Steel pallets on a conveyor need rollers along both sides to keep them straight. Each roller turns on an upright pin over a sealed 6204 bearing (47 mm outside, 14 mm wide). From the frame's top, the bearing sits between 9 and 23 mm, held by a circlip of 25 mm outside diameter, and the pin ends at 28 mm.

With the pallet centred, its side is 48 mm from the pin's axis, and we want about 3 mm of play. The side is a painted channel leg reaching 25 mm above the frame's top. Worst push is 1.25 kN, when a full pallet runs off line. Water and cement grit get everywhere. Ten a machine, 120 a year.

Acetal suits this: it doesn't rust, doesn't scrape the pallet's paint, and gives enough to snap over a bearing. It is turned and bored from rod in one chucking, so tread and seat run true.

The diameter is 90 mm, which leaves the 3 mm of play. The roller is 30 mm high and starts 4 mm above the frame, so its tread meets the channel leg from 7 mm up to the leg's upper edge. The bearing seat is 46.9 mm, a light press on 47. Below it a 3 mm lip of 46.2 mm snaps behind the outer ring, so no second circlip is needed. Above the seat a 40 mm recess clears the circlip and the pin's end by 2 mm. The top is closed, 4 mm thick, and keeps grit off the bearing. Both edges have 3 mm chamfers.

CAD program (build123d, mm):

```python
"""Guide roller. z = 0 is its open underside, 4 mm above the frame's top; z points up."""

from build123d import *

LEAD = 1  # lead-in chamfer
BALL_D = 47
BALL_W = 14
ROLLER_LIP, ROLLER_GRIP = (0.8, 3), 0.1  # the lip that snaps behind the bearing, and the seat's interference
AXLE_TIP = 5
GUIDE_D = 90
GUIDE_H = 30
GUIDE_PIN_L, GUIDE_GAP = 9, 4


def outline(corners, plane=Plane.XY):
    """A sketch through corners (x, y), or (x, y, radius) where they are rounded."""
    with BuildSketch(plane) as sketch:
        Polygon(*[c[:2] for c in corners], align=None)
        for x, y, radius in (c for c in corners if len(c) > 2):
            fillet(sketch.vertices().sort_by_distance((x, y, 0))[0], radius)
    return sketch.sketch


def half_section(steps, bores=(), start=0, lead=LEAD):
    """Half section of a round piece. Steps and bores are (diameter, z at which it ends); free ends are chamfered."""
    def side(rows, inward):
        points, z = [], start
        for d, end in rows:
            points += [(d / 2, z), (d / 2, end)]
            z = end
        (r0, z0), (r1, z1) = points[0], points[-1]
        first = [(r0 - inward, z0), (r0, z0 + abs(inward))] if r0 and inward else [(r0, z0)]
        last = [(r1, z1 - abs(inward)), (r1 - inward, z1)] if r1 and inward else [(r1, z1)]
        return first + points[1:-1] + last
    return outline(side(steps, lead) + side(bores or [(0, steps[-1][1])], -lead / 2)[::-1], Plane.XZ)


d = GUIDE_D
width = GUIDE_H
seat = GUIDE_PIN_L + BALL_W - GUIDE_GAP
lead = 3

barb, land = ROLLER_LIP
bores = [(BALL_D + 0.5, seat - BALL_W - land), (BALL_D - barb, seat - BALL_W), (BALL_D - ROLLER_GRIP, seat), (BALL_D - 7, seat + AXLE_TIP + 2), (0, width)]
with BuildPart() as wheel:
    revolve(half_section([(d, width)], bores, lead=lead))

result = wheel.part
```
